In a pipe clamp, this shaft turns a hand lever's swing into a short, strong downward push on a bar. The datum is the middle plane of the bar's needle bearing, which has a 22 mm bore and is 10 mm long. Two further needle bearings, bore 10 mm and length 10 mm, carry the shaft with their middles 10.4 mm to either side. The walls they sit in begin 5.2 mm to either side of the datum and keep the shaft from sliding endwise. None of the three has an inner ring.

The lever's hub, bored 10.02 mm, occupies 16.8 to 28.8 mm behind the datum. A Ø4 hole crosses it at mid-length and lies level when the lever is raised. The lever swings 70°. Over the first 65° the bar must descend at least 3 mm; the last 5° passes bottom centre. The bar pushes back with 3.7 kN, and misuse of the lever can bring 34 N m. We build 150 clamps a year, used in dusty workshops.

A throw of 5.5 mm gives 5.5 × (1 − cos 65°) = 3.2 mm of descent. The needles run directly on the shaft, so I turn it from 16MnCr5, case-harden it and grind it: Ø9.99 journals and a Ø21.99 cam.

The cam must enclose the journal, or its surface would be cut away on one side. That needs 2 × (5.5 + 5) = 21 mm, so the 22 mm bearing suits.

Round grooves 1.3 mm wide let the grinding wheel run out at both shoulders. They reduce the shaft to Ø8.7. Half the bar's load, 4.65 mm from the bearing's middle, bends it to about 135 MPa there. The 34 N m misuse torque gives about 260 MPa of shear in the rear groove, which the tough core carries.

The Ø4 cross hole stands 25° off the line of throw. This sets the cam 65° before bottom when the lever is raised.

The part in FreeCAD (millimetres):

```python
"""Lever eccentric.

Z is the journals' axis and points forward, away from the lever; the datum, the middle plane of the bar's bearing, is z = -32.2.
The throw is drawn along +X, not as it stands when the lever is raised.
"""

import FreeCAD as App
import Part
from FreeCAD import Vector
from math import cos, radians, sin, sqrt


def polar(r, angle):
    return r * cos(radians(angle)), r * sin(radians(angle))


FRONT = Vector(0, 0, 1)
LEAD_IN = 0.3
JOURNAL_CUP = (10, 14, 10)
CAM_CUP = (22, 28, 10)
HOUSING_BACK = -27
JAW_FRONT, JAW_T = HOUSING_BACK - 0.2, 10
JAW_BACK = JAW_FRONT - JAW_T
JOURNAL_D, CAM_D, CUP_SEAT, RUN_OUT = JOURNAL_CUP[0] - 0.01, CAM_CUP[0] - 0.01, JOURNAL_CUP[2] + 0.2, 1.3
THROW = 5.5
LEVER_SWING, OVER_CENTRE = 70, 5
CAM_Z = JAW_BACK - 0.1, JAW_FRONT + 0.1
CRANK_OPEN = -90 + OVER_CENTRE - LEVER_SWING
LEVER_FRONT = -49
LEVER_T = 12
LEVER_PIN_D = 4


def outline(*corners):
    """A face through corners (radius, z), rounded where a third number gives a radius; rounded corners are square."""
    points = [Vector(c[0], 0, c[1]) for c in corners]
    edges = []
    last = points[0]
    for i in range(1, len(points)):
        p = points[i]
        if len(corners[i]) == 3:
            r = corners[i][2]
            u = (points[i - 1] - p).normalize() * r
            v = (points[i + 1] - p).normalize() * r
            edges.append(Part.LineSegment(last, p + u).toShape())
            edges.append(Part.Arc(p + u, p + (u + v) * (1 - sqrt(0.5)), p + v).toShape())
            last = p + v
        else:
            edges.append(Part.LineSegment(last, p).toShape())
            last = p
    edges.append(Part.LineSegment(last, points[0]).toShape())
    return Part.Face(Part.Wire(edges))


def spun(*profile):
    """Revolves a profile of (radius, z) about Z."""
    return outline(*profile).revolve(Vector(0, 0, 0), FRONT, 360)


def make_idle_eccentric(tail):
    """Journals and cam are the inner races of needle bearings; the wheel runs out in a round groove at each shoulder."""
    nose, r, (back, front) = HOUSING_BACK + CUP_SEAT - 0.2, JOURNAL_D / 2, CAM_Z
    root, blend = r - RUN_OUT / 2, RUN_OUT / 2 - 0.01
    grooves = [c for z in (front + RUN_OUT, back) for c in ((r, z), (root, z, blend), (root, z - RUN_OUT, blend), (r, z - RUN_OUT))]
    journals = spun((0, nose), (r - 0.5, nose), (r, nose - 0.5), *grooves, (r, tail + 0.5), (r - 0.5, tail), (0, tail))
    cam = spun((0, front), (CAM_D / 2 - LEAD_IN, front), (CAM_D / 2, front - LEAD_IN), (CAM_D / 2, back), (0, back))
    return journals.fuse(cam.translated(Vector(THROW, 0, 0))).removeSplitter()


eccentric = make_idle_eccentric(LEVER_FRONT - LEVER_T)
way = Vector(*polar(1, -CRANK_OPEN), 0)
pin_centre = Vector(0, 0, LEVER_FRONT - LEVER_T / 2)
pin_hole = Part.makeCylinder(LEVER_PIN_D / 2, 2 * JOURNAL_D, pin_centre - way * JOURNAL_D, way)

result = eccentric.cut(pin_hole)
Part.show(result)
```
